When a picker's arm swings home, its crank must land on a shock absorber that sets the arm plumb. Design the piece that holds this absorber on the column's rear face.

Datum: the seat face, midway between two M8 threads, 24 mm to each side. The crank bar's round end, 16 mm in radius, comes to rest with its centre 87 mm to the right, 51 mm down and 37.5 mm behind the seat. It arrives moving outwards and upwards at 45 degrees. The absorber is M14 x 1.5 with a lock nut. Its thread runs from 8 to 75 mm behind the pressed-in tip.

The crank itself turns in a plane that begins 18 mm behind the seat. Some customers have the arm swing to the other side, and then everything is mirrored; one piece should serve both. Peak blow about 1 kN, every cycle. 300 a year.

An arm runs sideways from the two screws and ends in a fork with two tapped prongs, square to each other and each at 45 degrees. Turned over, the piece puts its other prong in the mirrored place, so one piece serves both sides.

The arm is 16 mm thick, which leaves 2 mm to the crank, and 28 mm high. Only the fork, out beyond the crank's end, reaches back to the absorber's line. Each prong gives 14 mm of thread.

I mill it from 6061-T6 and paint it, with the seat, the counterbores and the threads masked: paint under the heads would creep and slacken the screws, which grip only 7.5 mm of metal. At the outer screw hole 1 kN bends the arm both ways, about 80 MPa together, which the alloy bears.

The weak spot is the joint. The blow acts 97 mm off the screws' middle, so each M8 must hold about 2.5 kN by friction. They need full torque, and a check after the first shifts.

The part in CadQuery (millimetres):

```python
"""Plumb stop. The middle of its seat lies at x = 78, y = 0, z = -39; seen from behind the column, x runs towards the viewer, y to the right and z up."""

import math
import cadquery as cq

SIDES = (-1, 1)
CLEAR = {3: 3.4, 4: 4.5, 5: 5.5, 6: 6.6, 8: 9, 10: 11, 12: 13.5}  # ISO 273 clearance holes
CBORE = {3: 6, 4: 8, 5: 9.5, 6: 10.5, 8: 15, 10: 18}  # counterbores for ISO 4762 heads
TAIL_END = 78
PIVOT_Z = -316
PLUMB_Z, PLUMB_H, PLUMB_HALF, PLUMB_T = -39, 28, 33, 16  # holds the shock absorber that the crank lies on with the arm plumb; turned over, it serves the other side
PLUMB_SLANT, PLUMB_PRONG, PLUMB_THREAD, PLUMB_FILLET = 45, 22, 14, 8.5  # the stop ends in a fork, with a tapped prong for each side
PLUMB_SCREWS, PLUMB_SCREW_FLOOR = [(s * 24, 0) for s in SIDES], TAIL_END + 7.5
CRANK_X = 96
SLOT_R = 242
SLOT_ANGLE = 21
CRANK_BAR_X = (14, 25)

slant, swing = math.radians(PLUMB_SLANT), math.radians(SLOT_ANGLE)
BAR_END = cq.Vector(CRANK_X + sum(CRANK_BAR_X) / 2, SLOT_R * math.sin(swing), PIVOT_Z + SLOT_R * math.cos(swing))
PLUMB_FORK = cq.Vector(BAR_END.x, BAR_END.y + (PLUMB_Z - BAR_END.z) / math.tan(slant), PLUMB_Z)  # the axes of both prongs cross here

arm_end, half, out = TAIL_END + PLUMB_T, PLUMB_PRONG / 2, PLUMB_PRONG / 2 + PLUMB_THREAD
length = BAR_END.x + half - TAIL_END
bore_x = BAR_END.x - TAIL_END

# The fork is made square to the axes, then turned to its slant
fork = (
    cq.Workplane("YZ")
    .polyline([(-out, out), (-out, -half), (-half, -half), (-half, half), (half, half), (half, out)])
    .close()
    .extrude(length)
    .edges(cq.selectors.NearestToPointSelector((length / 2, -out, out)))
    .fillet(4)
    .edges(cq.selectors.NearestToPointSelector((length / 2, -half, half)))
    .fillet(PLUMB_FILLET)
    .faces("<Z or >Y")
    .edges("|X")
    .fillet(2)
    .cut(cq.Workplane("XZ", origin=(bore_x, 0, 0)).circle(14 / 2).extrude(out))
    .cut(cq.Workplane("XY", origin=(bore_x, 0, 0)).circle(14 / 2).extrude(out))
    .rotate((0, 0, 0), (1, 0, 0), PLUMB_SLANT)
    .translate((TAIL_END, PLUMB_FORK.y, PLUMB_Z))
)

start, end = PLUMB_SCREWS[0][0], PLUMB_FORK.y - out * math.cos(slant)
arm = (
    cq.Workplane("YZ", origin=(TAIL_END, 0, PLUMB_Z))
    .moveTo(start, -PLUMB_H / 2)
    .lineTo(end, -PLUMB_H / 2)
    .lineTo(end, PLUMB_H / 2)
    .lineTo(start, PLUMB_H / 2)
    .threePointArc((start - PLUMB_H / 2, 0), (start, -PLUMB_H / 2))
    .close()
    .extrude(PLUMB_T)
)

stop = (
    arm.union(fork)
    .edges("|X")
    .filter(lambda e: e.Center().y > PLUMB_HALF and e.Center().x < arm_end)
    .fillet(PLUMB_FILLET)
    .copyWorkplane(cq.Workplane("YZ", origin=(arm_end, 0, PLUMB_Z)))
    .pushPoints(PLUMB_SCREWS)
    .cboreHole(CLEAR[8], CBORE[8], arm_end - PLUMB_SCREW_FLOOR)
)

result = stop
```
